- 400 a year are needed of this cover, which closes a bearing bore in the side of a gear housing and keeps the oil in.
- Datum: the bore's axis, at the housing's flat side face.
- The bore is 42 mm. Round its mouth is a recess 50 mm across and 1.5 mm deep, which holds an O-ring of 2 mm cord.
- A worm shaft turns in the bore. Its end comes as near as 6 mm to the face.
- The bearing and its circlip go in and out through this bore, so the cover must come off.
- The face can be tapped 10 mm deep outside the recess.
- Free flat face from the axis: 58 mm to the rear, 66 mm to the front, 62 mm up, 47 mm down.
- Oil stands about 72 mm above the axis, without pressure. Outside are coolant and chips.

The housing already has the recess for the O-ring, so the cover only needs to be flat. Pressed against the face, it squeezes the 2 mm cord to 1.5 mm, which is 25%.

The oil hardly loads it: 72 mm of head is about 0.6 kPa, or 1.2 N on the 50 mm circle. The squeezed O-ring pushes far harder: at roughly 2 N per mm of cord, about 300 N round its 48 mm mean circle. Taken as a beam 64 mm wide over the 64 mm between the screws, with all of that at mid-span, a 2 mm sheet bows 300 x 64³ / (48 x 200,000 x 42.7) = 0.19 mm. That still leaves the cord about 0.3 mm of squeeze, or 15%, which holds oil without pressure. A 2 mm sheet is therefore enough, laser cut with no further machining. Stainless 304 stands the coolant without paint, which screws would chip each time the cover came off.

The plate is 80 x 64 mm with 3 mm corner radii. Its middle sits 3 mm to the rear of the bore's axis and 2.5 mm below it, and its nearest edge still lies 4.5 mm outside the recess.

Four M4 screws, 64 and 48 mm apart, hold it and let it come off for the bearing. Their 4.5 mm holes are wider than the sheet is thick, which suits the laser, and they stay about 9 mm or more clear of the recess.

The model, in FreeCAD:

```python
"""Side plate.

The origin is the middle of its inner face, 3 mm to the rear of the bore's axis and 2.5 mm below it.
x points to the front, y up and z out of the housing.
"""

import FreeCAD as App
import Part
from FreeCAD import Vector

CLEAR = {4: 4.5, 5: 5.5, 6: 6.6, 8: 9, 10: 11}  # ISO 273 clearance holes


def corners(u, v):
    return [(u, v), (-u, v), (-u, -v), (u, -v)]


CORNER_R = 3
SIDE_W = 80
SIDE_H = 64
SIDE_T = 2
SIDE_SCREWS = {"size": 4, "length": 10, "spots": corners(32, 24)}

plate = Part.makeBox(SIDE_W, SIDE_H, SIDE_T, Vector(-SIDE_W / 2, -SIDE_H / 2, 0))
upright = [e for e in plate.Edges if e.BoundBox.ZLength > SIDE_T / 2]
plate = plate.makeFillet(CORNER_R, upright)

holes = [
    Part.makeCylinder(CLEAR[SIDE_SCREWS["size"]] / 2, SIDE_T + 2, Vector(x, y, -1))
    for x, y in SIDE_SCREWS["spots"]
]
plate = plate.cut(holes)

result = plate
Part.show(result)
```
